The hood covers the cameras on a robot's tilting head. Datum: the tilt axis; x along the view, y left, z up, in mm.

It sits on a 3 mm plate, x −129 to 25, y ±145, top at z 61, with screw holes at x −112 and −52, y ±132, driven from below. On the plate stands a depth camera, 249 wide and 43 high, its front at x 25; its lenses, 18 across, lie at z 82.5 between y −101 and 19. A colour camera looks out at z 153.5, y 0; its lens is 26 across and ends at x 9. A microphone needs a 10 hole at y 36, z 150. Ceiling lamps must not shine into the upper lens.

A marker base, 24 across, is glued on top at x −52. The head tilts 60° down and 20° up over a flat surface 25 below the axis. Five a year, indoors; hands will grip it.

The lower camera is wide and the upper one narrow, so the hood is a bar, 304 × 168 × 70 mm, with a dome 140 mm wide that rises to z 196. A plain box of that height would hide more of the room and weigh more. The undercut visor and inner bosses would need a costly mould, so it is printed in PA12 powder with 2.5 mm walls.

The dome's face lies back at x 14, and a visor reaches 26 mm ahead of it to shade the lens. Alone that is too little: it shades the whole lens only from lamps more than 60° above the view, and none of it from lamps below 42°, so those further ahead would shine in. So a tube of 28 mm bore, printed on the face round the lens hole and painted matt black inside, reaches 42 mm ahead of the face. It shades the whole lens down to 30° and leaves the lens's middle a view of 16° each way, which the camera's own angle must fit; a lamp within the picture no shade can keep out. Lamps outside the picture but less than 30° above the view still light part of the lens, so even with the tube the need is met in full only while the head looks at least 30° down. A longer tube would shade more but narrow the view; the lead engineer must choose between them. A 28 mm hole clears the 26 mm lens. The depth camera looks through a 236 × 36 mm window that leaves room round all its lenses.

The bar's lower rim surrounds the plate with 0.5 mm of play and hides its edge. Four 10 mm bosses run from the plate to the roof, so a grip from above goes into the plate; tapping screws enter them from below. The dome's top stays flat for 44 mm across, enough for the marker base.

The part in build123d (millimetres):

```python
"""Head hood."""

import math
from functools import cache
from types import SimpleNamespace as Sizes
from build123d import *

THREAD = {m: Sizes(pitch=p, core=c, clear=h, head=k, recess=r, key=s) for m, p, c, h, k, r, s in [
    (2.5, 0.45, 2.05, 2.9, 4.5, 5, 2), (3, 0.5, 2.5, 3.4, 5.5, 6, 2.5), (4, 0.7, 3.3, 4.5, 7, 8, 3),
    (5, 0.8, 4.2, 5.5, 8.5, 10, 4), (6, 1, 5, 6.6, 10, 11, 5), (8, 1.25, 6.8, 9, 13, 15, 6)]}
DRILL_POINT = 118
TAPPING_PILOT = 2.7
WALL = 2.5
HEAD_LOW = 58
HEAD_PLATE_T = 3
BAR = Sizes(rear=-136, front=32, half=152, high=126, r=14)
DOME = Sizes(x=-62, half=70, high=196, r=48, base=24, visor=40, face=14, blend=7)
HEAD_BOSSES = [(x, y) for x in (-112, -52) for y in (-132, 132)]
DEPTH_CAMERA = (66, 249, 43)
DEPTH_WINDOW = (236, 36)
COLOUR_CAMERA, LENS = (42, 29, 29), (28, 30)
LENS_TUBE = 42  # how far it reaches ahead of the face
STAND_T = 2
STAND_RUNS = (22, 70, 44)
STAND_X = -88
MICROPHONE = (10, 14)
MICROPHONE_AT = (36, 150)
LOW, HIGH = (Align.CENTER, Align.CENTER, Align.MIN), (Align.CENTER, Align.CENTER, Align.MAX)
UP = (0, 0, 1)
DOWN = (0, 0, -1)
AHEAD = (1, 0, 0)


def frame(origin, z, x=None):
    return Plane(origin, x_dir=x, z_dir=z).location


def facing(way, points):
    return [frame(p, way) for p in points]


def plain(d, depth, places, blind=False):
    return Sizes(kind="plain", d=d, depth=depth, places=places, blind=blind)


def drill(*groups):
    """Cuts groups of holes into the part that is being built; each place looks out of its hole."""
    for g in groups:
        with Locations(*g.places):
            Cylinder(g.d / 2, g.depth, align=HIGH, mode=Mode.SUBTRACT)
            if g.kind == "tapped" and g.blind:
                Cylinder(THREAD[g.d].core / 2, g.drilled, align=HIGH, mode=Mode.SUBTRACT)
            if g.kind == "plain" and g.blind:
                with Locations((0, 0, -g.depth)):
                    Cone(0, g.d / 2, g.d / 2 / math.tan(math.radians(DRILL_POINT / 2)), align=HIGH, mode=Mode.SUBTRACT)
            if g.kind == "sunk":
                Cone(g.d / 2, g.mouth / 2, (g.mouth - g.d) / 2, align=HIGH, mode=Mode.SUBTRACT)
            if g.kind == "recessed":
                Cylinder(g.mouth / 2, g.sink, align=HIGH, mode=Mode.SUBTRACT)


def disc(d, z0, z1, x=0, y=0, mode=Mode.ADD):
    with Locations((x, y, z0)):
        Cylinder(d / 2, z1 - z0, align=LOW, mode=mode)


def block(xs, ys, zs, mode=Mode.ADD):
    with Locations((sum(xs) / 2, sum(ys) / 2, sum(zs) / 2)):
        Box(abs(xs[1] - xs[0]), abs(ys[1] - ys[0]), abs(zs[1] - zs[0]), mode=mode)


@cache
def outline(*corners):
    """A polygon of (x, y) or (x, y, corner radius)."""
    with BuildSketch() as sketch:
        Polygon(*[c[:2] for c in corners], align=None)
        for x, y, r in (c for c in corners if len(c) > 2 and c[2]):
            fillet(sketch.vertices().sort_by_distance((x, y, 0))[0], r)
    face = sketch.face()
    return face if face.normal_at().Z > 0 else -face


def oblong(rear, front, half, rear_r, front_r=None, y=0):
    front_r = rear_r if front_r is None else front_r
    return outline((rear, y - half, rear_r), (front, y - half, front_r), (front, y + half, front_r), (rear, y + half, rear_r))


def prism(face, z0, z1, mode=Mode.ADD, at=Location()):
    extrude(at * Pos(0, 0, z0) * face, amount=z1 - z0, dir=Plane(at).z_dir, mode=mode)


def strip(t, runs, bends):
    """A bent strip from the origin along x: straight runs with (angle, inner radius) between them; a positive angle folds up."""
    frames, low, high, here = [], [], [], Location()
    for run, bend in zip(runs, [*bends, None]):
        frames.append(here)
        marks = [[here, here * Pos(run, 0, 0)]]
        if bend:
            angle, r = bend
            centre = Pos(0, 0, r + t if angle > 0 else -r)
            marks.append([marks[0][1] * centre * Rot(0, -angle * f, 0) * centre.inverse() for f in (0, 0.5, 1)])
        for mark in marks:
            for edges, z in ((low, 0), (high, t)):
                points = [(m * Pos(0, 0, z)).position for m in mark]
                edges.append(Edge.make_line(*points) if len(points) == 2 else Edge.make_three_point_arc(*points))
        here = marks[-1][-1]
    ends = [Edge.make_line(m.position, (m * Pos(0, 0, t)).position) for m in (frames[0], here)]
    return Sizes(t=t, runs=runs, bends=bends, frames=frames, section=Face(Wire([*low, *high, *ends])))


HEAD_FLOOR = HEAD_LOW + HEAD_PLATE_T
STAND = strip(STAND_T, STAND_RUNS, [(90, STAND_T), (-90, STAND_T)])
STAND_AT = Pos(STAND_X, 0, HEAD_PLATE_T)
COLOUR_CAMERA_AT = STAND_AT * STAND.frames[2] * Pos(24, 0, STAND_T)
LENS_Z = HEAD_LOW + COLOUR_CAMERA_AT.position.Z + COLOUR_CAMERA[2] / 2
MICROPHONE_PLACE = frame((DOME.face, *MICROPHONE_AT), AHEAD)


def bar_body(wall):
    with BuildPart() as bar:
        prism(oblong(BAR.rear + wall, BAR.front - wall, BAR.half - wall, BAR.r - wall), HEAD_LOW - 2 + wall, BAR.high - wall)
        fillet(bar.edges().group_by(Axis.Z)[-1], BAR.r - 3 - wall)
        fillet(bar.edges().group_by(Axis.Z)[0], 6 - wall)
    return bar.part


def dome_body(wall, front):
    half, high, low = DOME.half - wall, DOME.high - wall, BAR.high - 12
    with BuildPart() as dome:
        revolve(Plane.YZ.offset(DOME.x) * outline((0, low), (half, low), (half, high, DOME.r - wall), (0, high)), Axis((DOME.x, 0, 0), UP), 180)
        prism(outline((-half, low), (half, low), (half, high, DOME.r - wall), (-half, high, DOME.r - wall)), DOME.x, front, at=Plane.YZ.location)
    return dome.part


slant = outline((DOME.base, BAR.high + 4), (BAR.front - 8, BAR.high - 14), (2 * DOME.visor, BAR.high - 14), (2 * DOME.visor, DOME.high + 1), (DOME.visor, DOME.high + 1))
with BuildPart() as visor:
    add(dome_body(0, DOME.visor))
    block((DOME.base, DOME.visor), (-BAR.half, BAR.half), (BAR.high, DOME.high), Mode.INTERSECT)
    prism(slant, -BAR.half, BAR.half, Mode.SUBTRACT, Plane.XZ.location)
with BuildPart() as hood:
    add(bar_body(0))
    add(dome_body(0, DOME.base))
    fillet([e for e in hood.edges(Select.NEW) if e.center().X < DOME.base - 0.1], DOME.blend)  # the dome flows into the bar
    add(visor.part)
    with BuildPart(mode=Mode.SUBTRACT):  # the face lies back under the visor
        add(dome_body(WALL, 2 * DOME.visor))
        block((DOME.face, 2 * DOME.visor), (-BAR.half, BAR.half), (BAR.high, DOME.high), Mode.INTERSECT)
    add(bar_body(WALL), mode=Mode.SUBTRACT)
    add(dome_body(WALL, DOME.face - WALL), mode=Mode.SUBTRACT)
    prism(oblong(BAR.rear + 6.5, BAR.front - 6.5, BAR.half - 6.5, BAR.r - 5), HEAD_LOW - 3, HEAD_FLOOR, Mode.SUBTRACT)
    for x, y in HEAD_BOSSES:
        disc(10, HEAD_FLOOR, BAR.high - 1, x, y)
    with Locations(frame((DOME.face - 1, 0, LENS_Z), AHEAD)):  # a tube shades the lens; its bore is painted matt black
        Cylinder(LENS[0] / 2 + WALL, LENS_TUBE + 1, align=LOW)
    window = oblong(-DEPTH_WINDOW[0] / 2, DEPTH_WINDOW[0] / 2, DEPTH_WINDOW[1] / 2, 8, y=HEAD_FLOOR + DEPTH_CAMERA[2] / 2 + 2)
    prism(window, BAR.front - 2 * WALL, BAR.front, Mode.SUBTRACT, Plane.YZ.location)
    drill(plain(TAPPING_PILOT, 12, facing(DOWN, [(*p, HEAD_FLOOR) for p in HEAD_BOSSES])), plain(LENS[0], WALL + LENS_TUBE, facing(AHEAD, [(DOME.face + LENS_TUBE, 0, LENS_Z)])), plain(MICROPHONE[0], WALL, [MICROPHONE_PLACE]))

result = hood.part
```
